A robot's elbow motor lies in a round drum and its encoder sticks out of the drum's open end, so the end needs a closed cover against knocks, polishing dust and coating mist. The drum's face is 131 mm across and has four M4 threads at 60 mm radius, 90 degrees apart. The encoder is 50 mm across, on the drum's axis, and stands 23 mm out of that face. A gasket 0.8 mm thick when squeezed lies between. Parts pass close by, so no screw head may stand proud. The cover carries no load from the robot, comes off for service, and is needed 300 times a year.

At 300 a year, and with a hollow shape that must take knocks, a sand casting in A356 with 4 mm walls is enough. Only the rim, the screw slots and the holes are machined, and it is painted.

The cap is 128 mm across, about 1.5 mm inside the drum's edge all round, so casting errors don't leave a lip. It is 29 mm high. With the wall off and the gasket added, the encoder has 2.8 mm of room. The skirt rises 15 mm with 1.1 degrees of draft, and a 45 degree chamfer of 14 mm takes away the corner that would catch, where the narrow encoder needs no room.

The screws stand in line with the wall. Each gets an 11 mm slot, open to the side, with its seat 5 mm above the rim, so the head is sunk and a straight key reaches it. Thick bosses inside close the wall behind the slots.

The part in OpenSCAD (millimetres):

```openscad
// Elbow cap. Its rim is z = 0 and lies on the gasket, 0.8 mm off the drum's face; z points away from the drum.

$fn = 96;

STOCK = 2;  // on the machined faces of castings
DRAFT = 1.1;  // degrees, on the skirt, inside and out
SLOPE = tan(DRAFT);
CLEAR = 4.5;  // M4 screws
CAP_WALL = 4;
ELBOW_R = 65;
ELBOW_CAP = 29;
ELBOW_CAP_CHAMFER = 14;
ELBOW_SCREW_R = 60;
ELBOW_SLOT = 11;
ELBOW_SEAT = 5;
ELBOW_CAP_R = ELBOW_R - 1;

skirt = ELBOW_CAP - ELBOW_CAP_CHAMFER;
knee = skirt - CAP_WALL * tan(22.5);
eps = 0.01;

module at_screws() {
    for (a = [0, 90, 180, 270])
        rotate([0, 0, a]) translate([ELBOW_SCREW_R, 0, 0]) children();
}

// A skirt, a wide chamfer and a flat face.
module skin() {
    r = ELBOW_CAP_R - skirt * SLOPE;
    rotate_extrude($fn = 256)
        polygon([
            [0, 0],
            [ELBOW_CAP_R, 0],
            [r, skirt],
            [r - ELBOW_CAP_CHAMFER, ELBOW_CAP],
            [0, ELBOW_CAP]
        ]);
}

// The cap's room, open toward -z, with a boss behind each screw slot.
module room() {
    r = ELBOW_CAP_R - CAP_WALL;
    top = ELBOW_CAP - CAP_WALL;
    difference() {
        rotate_extrude($fn = 256)
            polygon([
                [0, -eps],
                [r + eps * SLOPE, -eps],
                [r - knee * SLOPE, knee],
                [r - knee * SLOPE - (top - knee), top],
                [0, top]
            ]);
        at_screws()
            translate([0, 0, -STOCK])
                cylinder(h = ELBOW_CAP + STOCK,
                         r1 = ELBOW_SLOT / 2 + CAP_WALL - 0.5,
                         r2 = ELBOW_SLOT / 2 + CAP_WALL + 1);
    }
}

// A screw slot, open to the outside, and the screw's hole in its floor.
module screw_slot() {
    translate([0, 0, ELBOW_SEAT])
        linear_extrude(ELBOW_CAP)
            hull() {
                circle(d = ELBOW_SLOT);
                translate([0.24 * ELBOW_SCREW_R, 0]) circle(d = ELBOW_SLOT);
            }
    translate([0, 0, -eps])
        cylinder(h = ELBOW_SEAT + 2 * eps, d = CLEAR);
}

difference() {
    skin();
    room();
    at_screws() screw_slot();
}
```
